In a floor robot's gearbox, one vertical gear takes the motor's worm drive and passes it to the steering turret's shaft and to two brush trains. Heights are above the inside of the gearbox floor, in mm.

- Worm: single start, module 0.5, 7.0 across, axis 9.0 from the gear's axis, 7.55 up. Ratio 24:1.
- Brush trains: idlers of 54 and 30 teeth, module 0.8, at 27.2 and 17.6 from the axis, 0.5 to 4.1 up. They are already in place when the gear is pushed down between them.
- A fixed tube, 6.4 across, surrounds the axis up to 6.0.
- A knurled 2 mm shaft comes out of the tube and ends at 10.6. It must turn with the gear.
- The cover has a 3.34 bearing hole from 11.9 to 15.4.
- Torque 12 mN·m, 43 when the motor stalls. Grease; 200,000 a year.

Worm wheel and brush pinion always turn together, so they are one acetal moulding. The centre distances fix the pinion at 14 teeth, and the ratio fixes the wheel at 24. A stall loads the wheel's teeth with 43 / 6 = 7 N.

The tube occupies the middle, so the gear is a bell over it with 0.3 mm of room all round. About 1.1 mm of wall remains under the pinion's roots.

Above the tube, a blind 1.94 mm bore, 4.3 mm deep, presses onto the shaft, and its floor is the stop. A 3.2 mm spigot runs in the cover, so the gear is held above the worm's push. A ring groove in the top thins the heavy section round the bore.

The pinion's lower ends are coned, which turns the waiting idlers into mesh as the gear goes down. The mould parts between the two sets of teeth.

The part in CadQuery (millimetres):

```python
"""Main gear. The inside of the gearbox floor is at z = 25."""

import math
import cadquery as cq

THIN = 1.2
FINE_DRAFT = 0.6
GRIP = 0.06
SHAFT_D = 2.0
NECK_TOP = 31.0
TUBE_D = 6.3
TURRET_SHAFT_L = 20.0
PINION_Z = 15.6
SPIGOT_D = 3.2
SPIGOT_Z = 36.6
SPIGOT_TOP = 39.6
WORM_M = 0.5
WORM_WHEEL_TEETH = 24
TRAIN_M = 0.8
MAIN_TEETH = 14
BACKLASH = 0.16
GEAR_Z = 25.5
GEAR_W = 4.0
WORM_WHEEL_TOP = 35.0


def polar(r, angle):
    return (r * math.cos(math.radians(angle)), r * math.sin(math.radians(angle)))


def turned(*corners):
    """A solid of revolution about Z through corners (r, z)."""
    return cq.Workplane("XZ").polyline(corners).close().revolve(360, (0, 0, 0), (0, 1, 0))


def post(d, root, tip, angle=FINE_DRAFT):
    """A drafted boss or core pin, d across at its tip."""
    spread = abs(tip - root) * math.tan(math.radians(angle))
    return turned((0, root), (d / 2 + spread, root), (d / 2, tip), (0, tip))


def bore(d, mouth, floor, lead=0.3):
    """A cored hole, d across at its mouth, which has a lead-in."""
    return turned((0, mouth), (d / 2 + lead, mouth), (d / 2, mouth + lead), (d / 2, floor), (0, floor))


def involute(angle):
    return math.tan(angle) - angle


def teeth_outline(module, teeth, z):
    """Involute teeth of 20 degrees, thinned by half the backlash; one tooth points along +x."""
    pitch = module * teeth / 2
    base, root, tip = pitch * math.cos(math.radians(20)), pitch - 1.25 * module, pitch + module
    radii = (base, (base + 2 * pitch + tip) / 4, tip)
    halves = [math.degrees((math.pi * module - BACKLASH) / (4 * pitch) + involute(math.radians(20)) - involute(math.acos(base / r))) for r in radii]
    step = 360 / teeth
    outline = cq.Workplane("XY", origin=(0, 0, z)).moveTo(*polar(base, -halves[0]))
    for k in range(teeth):
        middle = k * step
        rising = [polar(r, middle - h) for r, h in zip(radii, halves)]
        falling = [polar(r, middle + h) for r, h in zip(radii, halves)]
        outline = (
            outline.threePointArc(rising[1], rising[2])
            .lineTo(*falling[2])
            .threePointArc(falling[1], falling[0])
            .lineTo(*polar(root, middle + halves[0]))
            .lineTo(*polar(root, middle + step - halves[0]))
        )
        if k < teeth - 1:
            outline = outline.lineTo(*polar(base, middle + step - halves[0]))
    return outline.close()


def make_main_gear():
    """The worm wheel, with the brushes' pinion under it, which is a bell over the turret's bearing. The shaft stops on the floor of its bore."""
    step, roof, tip = GEAR_Z + GEAR_W + 0.5, NECK_TOP + 0.3, TRAIN_M * (MAIN_TEETH / 2 + 1)
    pinion = teeth_outline(TRAIN_M, MAIN_TEETH, GEAR_Z).extrude(step - GEAR_Z)
    pinion = pinion.cut(turned((tip - 2 * TRAIN_M, GEAR_Z), (tip + 0.2, GEAR_Z), (tip + 0.2, GEAR_Z + 1)))  # lead-in that turns the idlers into mesh
    worm_wheel = teeth_outline(WORM_M, WORM_WHEEL_TEETH, step).extrude(WORM_WHEEL_TOP - step)
    spigot = (
        cq.Workplane("XY", origin=(0, 0, SPIGOT_Z))
        .circle(SPIGOT_D / 2)
        .extrude(SPIGOT_TOP - SPIGOT_Z)
        .faces(">Z")
        .edges()
        .chamfer(0.3)
    )
    return (
        pinion.union(worm_wheel)
        .cut(turned((2.3, WORM_WHEEL_TOP), (2.35, roof + THIN), (3.95, roof + THIN), (4.0, WORM_WHEEL_TOP)))
        .union(turned((0, WORM_WHEEL_TOP), (2.3, WORM_WHEEL_TOP), (2.25, SPIGOT_Z), (0, SPIGOT_Z)))
        .union(spigot)
        .cut(post(TUBE_D + 0.6, GEAR_Z, roof))
        .cut(bore(SHAFT_D - GRIP, roof, PINION_Z + TURRET_SHAFT_L))
    )


result = make_main_gear()
```
